The outermost winding of a transformer coil, 24 V in 2.5 mm enamelled wire, needs a cover. It should hold the last turns until the varnish bath and protect the enamel while the coil is handled and fitted.

Take the coil's vertical axis as datum. The winding is 68.2 mm wide with 13.6 mm corner radii. It reaches 46.3 mm to the rear and 47.6 mm to the front, where it bows out by 1.3 mm. It is 47.2 mm high. Margin tape fills 4 mm above and below it, flush with its outside, up to two flanges 55.2 mm apart. All leads leave upward through the margin, so none crosses the cover.

The core's outer legs stand 40 mm from the axis on both sides. Up to 22 W of copper loss may leave through the cover into air at 40 °C. The yearly number is 20,000.

A cover that follows a bowed coil and grips its last turns is easiest to wind on, so this is adhesive polyester tape, applied while the coil is still on the winding machine. The varnish bath then bonds it.

It runs the full 55.2 mm from flange to flange. That covers the joints between winding and margin tape as well as the wire, and the flanges keep its edges in place.

The build is 0.3 mm. Heat has to cross it, and a thin layer costs little. The coil's girth is about 298 mm, so the area is 0.0165 m². With 0.2 W/m·K for the film, all 22 W would cause a drop of 22 / 0.0165 × 0.0003 / 0.2 = about 2 K. Ten times the thickness would cost about 20 K.

At the sides the wrap ends 34.4 mm from the axis. The remaining 5.6 mm to the core's legs lets the coil go in without rubbing.

CAD program (CadQuery, mm):

```python
"""Outer wrap."""

import cadquery as cq

CORE_W, STACK = 120, 65
TONGUE, WINDOW_H = CORE_W / 3, CORE_W / 2
FACE = STACK / 2
BOBBIN_H = WINDOW_H - 0.4
TUBE_X, TUBE_Y, TUBE_R = TONGUE / 2 + 2, FACE + 1.7, 1.5
FLANGE_T = 2.2
PRIMARY_BUILD, TAP_BOW, BARRIER_BUILD, SECONDARY_BUILD, WRAP_BUILD = 6.4, 1.3, 0.4, 5.3, 0.3
SECONDARY_FROM = PRIMARY_BUILD + BARRIER_BUILD
FILM_H = BOBBIN_H - 2 * FLANGE_T


def girth(build):
    """Outline of the coil at so much build over the tube."""
    x, y = TUBE_X - TUBE_R, TUBE_Y - TUBE_R
    return (
        cq.Workplane("XY")
        .moveTo(x, -y)
        .lineTo(x, y)
        .lineTo(-x, y)
        .lineTo(-x, -y)
        .threePointArc((0, -y - TAP_BOW), (x, -y))
        .close()
        .offset2D(TUBE_R + build)
    )


under = SECONDARY_FROM + SECONDARY_BUILD
build = WRAP_BUILD
height = FILM_H

outside, inside = girth(under + build), girth(under)
result = outside.extrude(height / 2, both=True).cut(inside.extrude(height / 2, both=True))
```
